Between a gear housing and the servo motor above it, a spacer must centre both and leave a way to the shaft clamp. Datum: the housing's top face, z up.

- Housing: 169.96 mm pilot, 2.5 mm high. Twelve M8 tie screws at radius 107, every 30° from 0°, end in this part and hold the whole stack. They run in open flutes down the housing's side, 34 mm wide, which cut its top face back to radius 97 at each screw.
- Motor: 174 mm square flange, 114.3 mm spigot 4 mm long, four M12 screws on a 200 mm circle at 45°, shaft 79 mm long, 29 kg, 64 N m peak.
- Shaft clamp: 73 mm diameter, z = 8 to 32. The motor's shaft must end above z = −38.
- Its two M8 clamp screws lie at z = 20, 24 mm beside the axis (to its left, looking outward), and are reached along 63° and 243°.
- The motor must come off with the tie screws still tight.
- Coolant mist; 200 a year.

The motor's shaft sets the height. At 43 mm its end stands at z = −36, 2 mm above the limit, and the spigot stays 7 mm above the clamp.

The part is a thick ring of 236 mm diameter. Its 114.3 mm bore centres the motor and clears the clamp; a 170 mm recess below fits the housing's pilot. The tie screws sink into 14 mm counterbores and bear on a 12 mm floor. The motor has its own screws, so they stay tight when it comes off. The M12 threads stand midway between them, with about 15 mm of metal to each counterbore.

Two 15 mm holes lead in to the clamp screws, wide enough for a 13 mm screw head. A rubber plug then closes each against the coolant mist. Each passes between two tie screws with at least 10 mm to spare. Twelve windows, 12 mm high, open the counterbores to the rim.

The floor under each tie screw hangs over a flute of the housing, so it is sheared and bent, not just squeezed. An M8 screw of class 8.8 pulls with about 17 kN. Only the inner half of the counterbore has a wall above the floor, and there the shear is 17,000 / (π × 7 × 12) = 64 MPa, under a third of what grey iron bears. Bending asks more. Take the floor as held on its inner side only: the outer half of the screw head presses with 8,500 N, on average 3.5 mm outside the screw's axis. The section through that axis is as wide as the window there, 17.4 mm, less the 9 mm hole: 8,500 × 3.5 / (8.4 × 12² / 6) = 148 MPa, and the walls at the floor's sides lower it. Grey iron EN-GJL-250 bears about 170 MPa in tension in a casting this thick, and more in bending. Cast iron of that grade therefore suits this thick ring. It is sand cast and turned, and the recess is ground true to the motor's seat.

CAD program (CadQuery, mm):

```python
"""Motor adapter."""

import math
import cadquery as cq

PITCH = {5: 0.8, 6: 1, 8: 1.25, 10: 1.5, 12: 1.75, 14: 2, 16: 2, 20: 2.5, 24: 3, 33: 2}  # ISO 261; M33 is fine
LEAD = 0.5  # lead-in of tapped and reamed holes
RUN_OUT = 2.5  # pitches drilled beyond a blind thread
SIDES = (-1, 1)

REDUCER_D = 236
REGISTER_H = 3
TOP_REGISTER_D = 170
DRIVE_PLATE_H, RING_GEAR_H, HOUSING_H, ADAPTER_H = 23, 26, 77, 43
TIE_SEAT, WINDOW_R, WINDOW_AT, WINDOW_Z, WINDOW_H = 12, 20, 125, 14, 12
TIE_R = 107
TIE_COUNT = 12
GEAR_Z = DRIVE_PLATE_H + REGISTER_H
MOTOR_Z = DRIVE_PLATE_H + RING_GEAR_H + HOUSING_H + ADAPTER_H
MOTOR_SPIGOT = 114.3
MOTOR_PCD = 200
SUN_SHANK_Z = 37
COUPLING_L = 95
COUPLING_HEAD = 24
CLAMP_X = 24
CLAMP_Z = COUPLING_L - COUPLING_HEAD / 2
CLAMP_TURN = -27
ACCESS_D = 15
COUPLING_Z = GEAR_Z + SUN_SHANK_Z
ACCESS_Z = COUPLING_Z + CLAMP_Z - MOTOR_Z + ADAPTER_H

reducer_r, register_r, spigot_r = REDUCER_D / 2, TOP_REGISTER_D / 2, MOTOR_SPIGOT / 2
ADAPTER_SECTION = [
    (register_r, 0.6), (register_r + 0.6, 0),
    (reducer_r - 1, 0), (reducer_r, 1),
    (reducer_r, ADAPTER_H - 2.5), (reducer_r - 2.5, ADAPTER_H),
    (spigot_r + 1, ADAPTER_H), (spigot_r, ADAPTER_H - 1),
    (spigot_r, REGISTER_H + 1), (spigot_r + 1, REGISTER_H),
    (register_r, REGISTER_H),
]


def tapped_hole(d, depth, point=140):
    """A blind tapped hole with its lead-in and pilot, going down from the origin."""
    r = round(d - PITCH[d], 1) / 2
    drilled = depth + RUN_OUT * PITCH[d]
    section = [
        (0, 0), (d / 2 + LEAD, 0), (d / 2, -LEAD), (d / 2, -depth), (r, -depth), (r, -drilled),
        (0, -drilled - r / math.tan(math.radians(point / 2))),
    ]
    return cq.Workplane("XZ").polyline(section).close().revolve(360, (0, 0, 0), (0, 1, 0)).val()


adapter = cq.Workplane("XZ").polyline(ADAPTER_SECTION).close().revolve(360, (0, 0, 0), (0, 1, 0))

# A round cut at each tie screw
flutes = (
    cq.Workplane("XY", origin=(0, 0, WINDOW_Z))
    .polarArray(WINDOW_AT, 0, 360, TIE_COUNT)
    .circle(WINDOW_R)
    .extrude(WINDOW_H)
)
adapter = adapter.cut(flutes)

# tie screws
top = cq.Workplane("XY", origin=(0, 0, ADAPTER_H))
adapter = (
    adapter.copyWorkplane(top)
    .polarArray(TIE_R, 0, 360, TIE_COUNT)
    .cboreHole(9, 14, ADAPTER_H - TIE_SEAT)
)

# motor screws
motor_screw = tapped_hole(12, 21)
adapter = adapter.cut(
    top.polarArray(MOTOR_PCD / 2, 45, 360, 4).eachpoint(lambda loc: motor_screw.moved(loc), True)
)

# way to a clamp screw
access = cq.Workplane("YZ", origin=(REDUCER_D / 2, CLAMP_X, ACCESS_Z)).circle(ACCESS_D / 2).extrude(-72)
for side in SIDES:
    adapter = adapter.cut(access.rotate((0, 0, 0), (0, 0, 1), CLAMP_TURN + side * 90))

result = adapter
```
